Two rod aerials hang under the rear arms of an octocopter, one to an arm. Please design the piece that holds an aerial to its arm.

The arm is an anodised aluminium tube, 33 mm in diameter and level. Take its axis as datum height, and the aerial's axis as zero along the arm. The tube carries 57 N m of bending here, so it must not be drilled, notched or pinched.

The aerial weighs 14 g. Its body is 10 mm across and 138 mm long and hangs straight down. On top it has a plain peg, 6 mm in diameter and 5.5 mm long. The coaxial lead comes along the arm from the hull side, so leave that side open.

It flies in rain and sun, with constant vibration from the motors. 100 a year.

With no hole allowed in the tube, the saddle has to hold by its shape, by glue and by a strap. Its upper face is hollowed to 33.1 mm, so it sits on the arm without rocking and gives the adhesive a wide, thin joint. A nylon cable tie backs up the glue. It goes round arm and flange 16 mm outboard of the aerial, which leaves the hull side free for the lead.

The flange is 13 mm wide and about 1.5 mm thick under the middle of the arm. Below it stands an 11 mm boss with a 6.1 mm bore, 5.5 mm deep. The whole peg is glued in there, and the aerial's shoulder bears on the boss 23 mm below the arm's axis.

The aerial weighs only 14 g, so PA12 is strong enough. Powder printing makes hollow, boss and flange in one piece without tooling, in black.

The part in CadQuery (millimetres):

```python
"""Aerial saddle. x runs along the arm, whose axis is z = 0."""

import cadquery as cq

ARM_D = 33
SADDLE_H, SADDLE_T, SADDLE_W, SADDLE_TIE = 23, 1.5, 13, 16  # its foot under the arm's axis; its flange; its tie outboard of the aerial

flange = (
    cq.Workplane("XY", origin=(SADDLE_TIE / 2, 0, -ARM_D / 2 - SADDLE_T))
    .slot2D(SADDLE_TIE + SADDLE_W, SADDLE_W)
    .extrude(5)
)
foot = cq.Workplane("XY", origin=(0, 0, -SADDLE_H))
arm = cq.Workplane("YZ", origin=(-20, 0, 0)).circle((ARM_D + 0.1) / 2).extrude(60)

saddle = (
    flange
    .union(foot.circle(11 / 2).extrude(SADDLE_H - ARM_D / 2))
    .cut(arm)
    .cut(foot.circle(6.1 / 2).extrude(SADDLE_H - ARM_D / 2 - 1))
)

result = saddle
```
